- Third reduction of a servo, 46:14, about 330 rpm.
- Datum: shoulder of the pinion that carries it, z = 0.
- Driver: hardened steel, 14 teeth, module 0.3, 20°, profile shift +0.3, axis 9 mm away, teeth up to z 2.35.
- Carrier: hardened pinion end, z 0 to 2.4, 10 teeth of module 0.5, 20°, profile shift +0.4, turned to 5.3 mm over the tips. Root 4.15 mm, with fillets out to 4.5 mm.
- A shaft 6.6 mm across stands on an axis 10.5 mm away. A fixed bush face lies at z 2.5.
- Stall: 60 N at the teeth, 0.42 N m to the carrier.
- Greased, with frequent reversals and shocks from the road wheels. Yearly need 20,000.

Flank pressure settles the material. With 60 N on a 2.1 mm face against a 14-tooth pinion, contact stress is about 1,400 MPa, far beyond brass. The wheel is therefore 16MnCr5, hobbed soft and case-hardened. Root stress is moderate: 60 / (2.1 x 0.3 x 0.4) = 240 MPa.

It has 46 teeth with a shift of -0.3. The tip radius is 7.11 mm, which just passes the neighbouring shaft at 10.5 - 3.3 = 7.2 mm. The 2.1 mm width leaves 0.3 mm of the carrier's end standing proud, so the wheel itself never rubs on the bush.

Ten broached keys take the torque at about 23 MPa. They stop at 4.6 mm, clear of the fillets at the carrier's roots, so the fit is made on the tips and flanks. The press is only 0.015 mm, because a hardened ring yields less than a soft one.

CAD program (CadQuery, mm):

```python
"""Third wheel."""

import math
import cadquery as cq

STAGES = {
    1: (0.3, 10, 50, 0.4, 0.03),
    2: (0.3, 13, 47, 0.3, 0.03),
    3: (0.3, 14, 46, 0.3, 0.03),
    4: (0.5, 10, 32, 0.4, 0.03),
}
PRESSURE_ANGLE, ROOT_ROUND = 20, 0.35  # the root's round is so many modules high
PRESS = {1: 0.03, 2: 0.03, 3: 0.015}  # each wheel on its pinion; the hardened wheel takes a lighter fit than the brass ones
STUB_D = {1: 4, 2: 4.3, 3: 5.3}  # each pinion's end is turned down to stub teeth that key it in its wheel
WHEEL_W = {1: 1, 2: 1.6, 3: 2.1}
WHEEL_BORE = {1: 3.4, 2: 3.7, 3: 4.6}  # the hardened wheel's keys stay clear of the rounds at its pinion's roots


def polar(r, degrees):
    return r * math.cos(math.radians(degrees)), r * math.sin(math.radians(degrees))


def pinion_of(stage):
    """Module, teeth, shift and backlash."""
    module, teeth, _, shift, _ = STAGES[stage]
    return module, teeth, shift, 0


def wheel_of(stage):
    module, _, teeth, shift, backlash = STAGES[stage]
    return module, teeth, -shift, backlash


def tip_d(gear):
    module, teeth, shift, _ = gear
    return module * (teeth + 2 + 2 * shift)


def root_d(gear):
    return tip_d(gear) - 4.5 * gear[0]


def toothed(gear, outer_d=None, inner_d=None):
    """An involute outline with one tooth on +x, between two diameters."""
    module, teeth, shift, backlash = gear
    pitch_r, angle = module * teeth / 2, math.radians(PRESSURE_ANGLE)
    base_r, outer, inner = pitch_r * math.cos(angle), (outer_d or tip_d(gear)) / 2, (inner_d or root_d(gear)) / 2

    def half(r):
        roll = math.acos(min(base_r / r, 1))
        thick = module * (math.pi / 2 + 2 * shift * math.tan(angle)) - backlash
        return math.degrees(thick / 2 / pitch_r + math.tan(angle) - angle - math.tan(roll) + roll)

    foot = inner if inner_d else inner + ROOT_ROUND * module
    radii = [foot + (outer - foot) * k / 4 for k in range(5)]
    profile = cq.Workplane("XY").moveTo(*polar(foot, -half(foot)))
    for k in range(teeth):
        at, pitch = k * 360 / teeth, 360 / teeth
        profile = (
            profile.spline([polar(r, at - half(r)) for r in radii[1:]], includeCurrent=True)
            .threePointArc(polar(outer, at), polar(outer, at + half(outer)))
            .spline([polar(r, at + half(r)) for r in reversed(radii[:-1])], includeCurrent=True)
            .threePointArc(polar(inner, at + pitch / 2), polar(foot, at + pitch - half(foot)))
        )
    return profile.close()


def keyed_hole(n):
    """The hole of wheel n, tight on the stub teeth of pinion n."""
    return toothed(pinion_of(n + 1), STUB_D[n] - PRESS[n], WHEEL_BORE[n])


n = 3

wheel = toothed(wheel_of(n)).extrude(WHEEL_W[n]).cut(keyed_hole(n).extrude(WHEEL_W[n]))

result = wheel
```
